This piece carries the spindle bearing of a tilting welding turntable and joins the head's two side cheeks.

Datum: the point where spindle axis z crosses tilt axis x; y to the rear. The cheeks' inner faces are at x = -110.5 and 62, and their upper edges at z = 57. The reducer below reaches z = 46. The bearing is 85 mm across, with its lower face at z = 51.5. Its housing has a 94.96 mm spigot down to z = 52, and a flange that seats at z = 67 with six M6 screws on a 54 mm radius. An insulating block stands on the same face, with M6 screws at (±16, 75).

As the head tilts forward, the front edge passes fixed flanges. Beyond x = -109 and x = 59, stay within 88 mm of the tilt axis there.

The bearing brings 3.6 kN along z and a tipping moment of 180 N m in any direction. Make 400 a year.

The reducer and the housing's seat leave z = 47 to 67, so I use 20 mm S235 plate, laser cut to 172.5 × 144 mm and milled after it is welded to the cheeks. Milling last keeps the bearing square to the finished head.

A 95 mm counterbore, 15.5 mm deep, takes the housing's spigot. A 78 mm hole goes through, and the step between them carries the bearing's outer ring. Sinking the bearing this way keeps the table close to the tilt axis.

The weakest section is the strip in front of the counterbore, 12.5 × 20 mm. If the moment acts forward, it carries nearly all the force: 3.5 kN gives 139 N m, or about 170 N/mm² against a yield of 225.

Left square, the front corners would reach 90 mm from the tilt axis and strike the flanges. A 10 mm cut takes them off. All eight M6 holes are tapped right through.

The part in FreeCAD (millimetres):

```python
"""Cradle top, drawn with its underside on z = 0, which is z = 47 from the tilt axis."""

import math
import FreeCAD as App
import Part
from FreeCAD import Vector

SPINDLE_X = 25  # the middle between the uprights lies halfway from the spindle to the worm, and so the spindle is off it
PLATE = 5
FRAME_X = 110  # outer face of an upright
FRAME_GAP = 2 * (FRAME_X - 2 * PLATE)
LEAD_IN = 0.8
BUSH_FLANGE_T = 1.5
SIDE_PLAY = 3  # at the left bush; it takes up the plates' thickness and the pull of the welds
DISC_T = 4
DISC_SUNK = 1
CRADLE_T, CHEEK_T, CRADLE_UNDER = 20, 10, 47
CRADLE_TOP = CRADLE_UNDER + CRADLE_T
CRADLE_RIGHT, CRADLE_LEFT = FRAME_GAP / 2 - DISC_T + DISC_SUNK - CHEEK_T, SIDE_PLAY + BUSH_FLANGE_T + CHEEK_T - FRAME_GAP / 2  # inner faces of the cheeks
CHEEK_FRONT = -60
CRADLE_REAR, CRADLE_CORNER = 84, 10  # the top's front corners are cut off to pass the flanges
BEARING_AT = 51.5
BEARING_THROAT = 78
BOSS_D = 95
BEARING_SCREW, BEARING_SCREW_R, BEARING_SCREWS = 6, 54, 6
HOLDER_SCREW = 6
INSULATOR_SCREWS = [(-16, 75), (16, 75)]


def polar(radius, degrees):
    return radius * math.cos(math.radians(degrees)), radius * math.sin(math.radians(degrees))


def ring_of(radius, count, start=0):
    return [polar(radius, start + 360 * k / count) for k in range(count)]


BEARING_HOLES = ring_of(BEARING_SCREW_R, BEARING_SCREWS)


def circles(piece, d):
    """The round edges of that diameter, from the lowest up."""
    edges = [e for e in piece.Edges if isinstance(e.Curve, Part.Circle) and abs(e.Curve.Radius - d / 2) < 0.001]
    return sorted(edges, key=lambda e: e.CenterOfMass.z)


def cradle_top_flat():
    """About the spindle's axis."""
    left, right = CRADLE_LEFT - SPINDLE_X, CRADLE_RIGHT - SPINDLE_X
    points = [
        Vector(left + CRADLE_CORNER, CHEEK_FRONT, 0),
        Vector(right - CRADLE_CORNER, CHEEK_FRONT, 0),
        Vector(right, CHEEK_FRONT + CRADLE_CORNER, 0),
        Vector(right, CRADLE_REAR, 0),
        Vector(left, CRADLE_REAR, 0),
        Vector(left, CHEEK_FRONT + CRADLE_CORNER, 0),
    ]
    return Part.Face(Part.makePolygon(points + points[:1]))


top = cradle_top_flat().extrude(Vector(0, 0, CRADLE_T))

seat_z = CRADLE_T - (CRADLE_TOP - BEARING_AT)
top = top.cut(Part.makeCylinder(BEARING_THROAT / 2, CRADLE_T + 2, Vector(0, 0, -1)))
top = top.cut(Part.makeCylinder(BOSS_D / 2, CRADLE_T + 1 - seat_z, Vector(0, 0, seat_z)))
top = top.makeChamfer(LEAD_IN, [circles(top, BOSS_D)[-1]])

holes = [Part.makeCylinder(BEARING_SCREW / 2, CRADLE_T + 2, Vector(x, y, -1)) for x, y in BEARING_HOLES]
holes += [Part.makeCylinder(HOLDER_SCREW / 2, CRADLE_T + 2, Vector(x, y, -1)) for x, y in INSULATOR_SCREWS]
top = top.cut(holes)

result = top
Part.show(result)
```
